Two 80 mm fans ventilate a plastic equipment case that travels on a vehicle. Each needs a cover outside that keeps rain out of the air openings and holds a filter.

- The openings are seven 20 mm holes on a 55 mm circle in an upright wall.
- The filter is a round pad, 92 mm across and 6 mm thick, lying against the wall.
- Four M4 bolts on a 71.5 mm square, centred on the openings, run through cover, wall and fan.
- The cover sits in a sunk panel about 110 mm wide. The case's rim stands 26 mm out from the panel; only bolt heads may go past it.

One fan blows in and the other out, through identical covers. Sun, rain, spray and -20 to +50 °C. Fingers and twigs should not reach the filter easily. Quantity: 200 a year.

Rain falls and runs down the wall, so the hood is closed on top and at the sides and breathes through a 60 mm wide mouth at the bottom. I mould it in ASA, which stands sunlight. The mouth runs out to the wall edge, so a plain two-part tool forms it without a slide. That keeps the tool affordable at 200 a year. The edge on the wall has no seal of its own, and the highest opening begins only 9 mm below the inside of the top edge, so the top and sides are bedded in butyl sealant when the hood is fitted. It stays soft and sticks to the case, but the hood needs a fresh bead whenever it comes off for a new filter.

The body is 98 mm square and 26 mm high, flush with the case's rim, with a 2.5 mm skin and 2° of draft outside. Four bosses carry the bolts' clamping force to the wall, and the filter just fits between them. Three 1.2 mm ribs start 6 mm above the wall, so they hold the pad down, and they divide the space behind the mouth.

The price of the low height is air: over the filter the mouth leaves only about 810 mm², less than half of the wall's openings.

The ribs alone would not keep fingers off the filter. The gaps between them are 13.8 mm wide, they end 9 mm behind the mouth's face, and the filter's edge lies only 3 mm behind it. So seven 1.5 mm bars cross the mouth in line with the skin, from the roof to the wall edge, 7.5 mm apart from middle to middle. Over the filter they run on to 20 mm behind the mouth's face, 6 mm above the wall like the ribs, because bars only as deep as the skin would bend aside under a finger. They leave gaps under 7 mm, which only a thin twig still passes, and come out of the same two-part tool. They cost about 140 mm² of the air passage over the filter, which would be 950 mm² without them. At the roof they are 1.9 mm thick, so faint sink marks may show on top.

The part in build123d (millimetres):

```python
"""Fan hood. Rain hood that lies on the wall at z = 0 and is open downward, toward -y; its ribs hold the filter on the wall, and bars keep fingers out of its mouth.
Its top and side edges are bedded in butyl sealant."""

import math
from build123d import *

def tan(degrees):
    return math.tan(math.radians(degrees))


def grid(dx, dy, x=0, y=0):
    """The corners of a rectangle dx by dy about (x, y)."""
    return [(x + i * dx / 2, y + j * dy / 2) for i in (-1, 1) for j in (-1, 1)]


CLEAR = {3: 3.4, 4: 4.5, 5: 5.5, 6: 6.6, 10: 11}
FAN_HOLES = grid(71.5, 71.5)
FAN_HOOD = 98
FAN_HOOD_H = 26
FILTER_D = 92
FILTER_T = 6
HOOD_R, HOOD_DRAFT, HOOD_MOUTH, HOOD_BOSS, HOOD_RIBS, HOOD_RIB_T = 12, 2, 60, 8, (-15, 0, 15), 1.2
HOOD_BARS, HOOD_BAR_T, HOOD_BAR_L = [7.5 * k for k in range(-3, 4)], 1.5, 20  # across the mouth; L: inward from its face
SKIN = 2.5
CUT = Mode.SUBTRACT
ON_FLOOR = (Align.CENTER, Align.CENTER, Align.MIN)


def hood_body(inset):
    """The fan hood's outside as a solid, or the room in it."""
    with BuildPart() as body:
        with BuildSketch():
            RectangleRounded(FAN_HOOD - 2 * inset, FAN_HOOD - 2 * inset, HOOD_R - inset)
        extrude(amount=FAN_HOOD_H - inset, taper=HOOD_DRAFT)
        fillet(body.edges().group_by(Axis.Z)[-1], 4 - inset)
    return body.part


roof = FAN_HOOD_H - SKIN
with BuildPart() as room:  # the room inside and the mouth, less the bars
    add(hood_body(SKIN))
    with BuildSketch():
        with Locations((0, -FAN_HOOD / 2)):
            RectangleRounded(HOOD_MOUTH, 20, 2)
    extrude(amount=roof, taper=3)
    with BuildSketch():
        with Locations(*[(x, -FAN_HOOD / 2) for x in HOOD_BARS]):
            SlotOverall(2 * HOOD_BAR_L, HOOD_BAR_T, rotation=90)
    extrude(amount=FAN_HOOD_H, taper=-0.5, mode=CUT)
    Cone(FILTER_D / 2 + 0.4, FILTER_D / 2 + 0.2, FILTER_T, align=ON_FLOOR)  # the filter's place, under the bars
with BuildPart() as hood:
    add(hood_body(0))
    add(room.part, mode=CUT)
    with BuildSketch(Plane.XY.offset(FILTER_T)):
        with Locations(*[(x, 0) for x in HOOD_RIBS]):
            SlotOverall(FILTER_D - 12, HOOD_RIB_T, rotation=90)
    extrude(amount=roof - FILTER_T, taper=-0.5)
    with Locations(*FAN_HOLES):
        Cone(HOOD_BOSS / 2, HOOD_BOSS / 2 + roof * tan(1), roof, align=ON_FLOOR)
        Cone(CLEAR[4] / 2 + FAN_HOOD_H * tan(0.6), CLEAR[4] / 2, FAN_HOOD_H, align=ON_FLOOR, mode=CUT)

result = hood.part
```
